The water monitor of a firefighting robot stands in a sheet-metal well on top of the hull. Its pipe flange comes up through the well's floor, and rain or spilt water must not run down there onto the electrics.

All sizes are round the flange's axis:

- The flange is 220 mm across. Below the floor it widens to a flat brim, 244 mm across.
- The floor has a 224 mm hole, and its underside ends up 4 mm above the brim.
- The floor is lowered with the whole cover, 1.5 mm sheet that must not be pushed up.
- Drains keep standing water below 10 mm.
- The cover comes off for workshop repairs and goes back on.

Yearly need: 100.

Only a shallow puddle presses on this joint, but the sheet above it is thin. So the seal has to be soft: a flat ring of closed-cell foam, cut from sheet.

It is 6 mm thick when free and is pressed to 4, by a third of its height. That takes up waves in the welded floor without lifting it, which solid rubber would do.

The bore is 221 mm, so the ring drops over the 220 mm flange and centres itself before the cover comes down. Outside it is 242 mm and stays on the 244 mm brim. The floor's hole is 224 mm, so a band 9 mm wide is pressed all round.

There are no screw holes, as the cover's own fixings hold the floor down. After a repair a new ring can be dropped on.

The model, in FreeCAD:

```python
"""Well seal."""

import FreeCAD as App
import Part
from FreeCAD import Vector

CUSHION = (6, 4)
FLANGE_D = 220

outside = FLANGE_D + 22
bore = FLANGE_D + 1
t = CUSHION[0]

ring = Part.makeCylinder(outside / 2, t)
ring = ring.cut(Part.makeCylinder(bore / 2, t + 2, Vector(0, 0, -1)))

result = ring
Part.show(result)
```
